Please design the wheel that winds a watch's mainspring. It sits on the square of the barrel arbor and is driven by the crown wheel.

The crown wheel has 15 teeth of module 0.3, 20 degrees, with a profile shift of +0.3, and its axis is 7.65 mm away. The arbor must turn once for 2.4 turns of the crown wheel. The arbor's square is 1.27 mm across and 0.4 mm long, between a shoulder and a pressed collar. The barrel turns 0.1 mm beyond the shoulder's end of the square.

The spring's torque reaches 5.5 N mm, when its outer end slips. The wheel is turned every second day and otherwise stands under load for years. The movement is a skeleton, and people look through this wheel, so keep it open. Two per watch make 200 a year.

The ratio gives 15 × 2.4 = 36 teeth. Pitch radii of 2.25 and 5.4 add up to the 7.65 mm, so this wheel takes a shift of -0.3 to cancel the crown wheel's. Its teeth are 0.03 mm thin for backlash.

The load is light: 5.5 / 5.4 = 1 N at the teeth. Wear is the concern, so the wheel is stainless 420, cut from sheet, broached, hobbed on its own square and then hardened. It is 0.4 mm thick, the length of the square, and so stays clear of the barrel. The hole is 1.3 mm across, 0.03 over the arbor.

Five holes of 2.8 mm open the view. They leave spokes 0.67 mm wide, a rim of 0.58 mm under the tooth roots, and 0.63 mm beyond the corners of the square, where the torque enters.

The part in CadQuery (millimetres):

```python
"""Ratchet wheel.

It turns about Z, and z = 0 is the front of the watch's main plate. The collar lies against the face at z = 0.45, the arbor's shoulder against that at 0.85.
"""

from math import acos, cos, degrees, pi, radians, sin, tan
import cadquery as cq

# Involute teeth of 20 degrees. The wheels carry the backlash.
MODULE, TEETH, SHIFT = 0.3, 36, -0.3
PITCH = MODULE * TEETH / 2
TIP = PITCH + MODULE * (1 + SHIFT)
ROOT = TIP - 2.25 * MODULE
BACKLASH = 0.03

RATCHET_Z = (0.45, 0.85)
ARBOR_SQUARE = 1.3


def polar(radius, angle):
    return radius * cos(radians(angle)), radius * sin(radians(angle))


def teeth(plane):
    """The outline of a gear, with a tooth on +X. Each flank is an arc through three points of the involute."""
    angle, step = radians(20), 360 / TEETH
    base = PITCH * cos(angle)
    thick = MODULE * (pi / 2 + 2 * SHIFT * tan(angle)) - BACKLASH
    flank = [(r, degrees(thick / 2 / PITCH + tan(angle) - angle - tan(acos(base / r)) + acos(base / r)))
             for r in (base, (base + TIP) / 2, TIP)]
    half = flank[0][1]

    outline = plane.moveTo(*polar(base, -half))
    for k in range(TEETH):
        turn = step * k
        up = [polar(r, turn - a) for r, a in flank]
        down = [polar(r, turn + a) for r, a in flank[::-1]]
        outline = (
            outline.threePointArc(up[1], up[2])
            .lineTo(*down[0])
            .threePointArc(down[1], down[2])
            .lineTo(*polar(ROOT, turn + half))
            .lineTo(*polar(ROOT, turn + step - half))
        )
        if k < TEETH - 1:
            outline = outline.lineTo(*polar(base, turn + step - half))
    return outline.close()


plane = cq.Workplane("XY", origin=(0, 0, RATCHET_Z[0]))
height = RATCHET_Z[1] - RATCHET_Z[0]

holes = plane.polarArray(2.95, 0, 360, 5).circle(2.8 / 2).extrude(height)
square_hole = plane.rect(ARBOR_SQUARE, ARBOR_SQUARE).extrude(height)

result = teeth(plane).extrude(height).cut(holes).cut(square_hole)
```
